A motorcycle's twist throttle is held on its 22.2 mm handlebar by a fixed saddle above the bar and by this piece below it. Two M5 × 25 screws, 53 mm apart, pull it up with 3 kN each; their heads sit 11 mm above the bar's axis, and the saddle's ears end 3 mm below the axis and must stay at least 1 mm away when tight. A plate stands 4.6 mm from the screws' plane on the outboard side, nothing may reach more than 35 mm below the axis, and 40,000 a year are needed for use in mud and rain.

The screws pull at the ends while the bar pushes in the middle, so this is a short, deep beam. It is die cast in aluminium A380, with a web 7 mm wide and 20 mm deep under the bar. Even if the bar touched only at the edges of the crown's relief, bending would be 3 kN × 22.5 mm / 440 mm³ = 153 MPa, just under the alloy's yield of about 160. Half the depth would make it four times as much.

The relief, 0.5 mm deep, makes the bar bear on the flanks, nearer to the screws. The top lies 5 mm below the axis, which leaves 2 mm to the ears.

Each end is a round boss of 4.4 mm radius, 0.2 mm clear of the plate. Its hole is cored, then drilled to 4.2 mm and tapped 10.5 mm deep, and the screw holds over 9 mm. Seat and threads stay free of the powder coat.

The model, in CadQuery:

```python
"""Clamp."""

import math

import cadquery as cq

BAR_D = 22.2  # the standard 7/8 inch handlebar
SCREW_X = 26.5
EAR_R = 4.4
EAR_FOOT = -3
SCREW_D = 5
TAP_DRILL = 4.2
RELIEF_R, RELIEF = 7, 0.5  # in the crown of the seat, so that the bar bears on its flanks
CLAMP_GAP, CLAMP_DEPTH, CLAMP_R, CLAMP_T, TAP_DEPTH, DRILL_DEPTH = 2, 26.8, 38, 7, 10.5, 12.5
CLAMP_TOP = EAR_FOOT - CLAMP_GAP
SCREWS = [(-SCREW_X, 0), (SCREW_X, 0)]


def clamp_seat():
    """The bar's seat, with its relief toward -Z."""
    return (  # for the 22.2 handlebar
        cq.Workplane("XZ")
        .center(0, -CLAMP_TOP)
        .circle(BAR_D / 2)
        .extrude(2 * EAR_R, both=True)
        .moveTo(0, -(BAR_D / 2 + RELIEF - RELIEF_R))
        .circle(RELIEF_R)
        .extrude(2 * EAR_R, both=True)
    )


def clamp_plan(inset):
    """The clamp's outline from above, drawn in by the draft."""
    return (
        cq.Sketch()
        .rect(2 * SCREW_X, CLAMP_T - 2 * inset)
        .push(SCREWS)
        .circle(EAR_R - inset)
        .reset()
        .clean()
        .vertices("<Y or >Y")
        .fillet(6 + inset)
        .reset()
    )


def clamp_casting():
    # A solid cap with a boss at each end; its top is Z = 0 and the bar runs along Y
    height = CLAMP_DEPTH + 1
    foot = clamp_plan(height * math.tan(math.radians(0.8)))
    belly = (
        cq.Workplane("XZ")
        .center(0, CLAMP_R - CLAMP_DEPTH)
        .circle(CLAMP_R)
        .extrude(EAR_R + 1, both=True)
    )
    return (
        cq.Workplane("XY")
        .placeSketch(clamp_plan(0), foot.moved(cq.Location(cq.Vector(0, 0, -height))))
        .loft(ruled=True)
        .intersect(belly)
        .edges()
        .filter(lambda e: e.BoundingBox().zmax < -1)
        .fillet(0.8)
        .cut(clamp_seat())
    )


result = (
    clamp_casting()
    .copyWorkplane(cq.Workplane("XY"))
    .pushPoints(SCREWS)
    .hole(SCREW_D, TAP_DEPTH)  # M5
    .pushPoints(SCREWS)
    .hole(TAP_DRILL, DRILL_DEPTH)
)
```
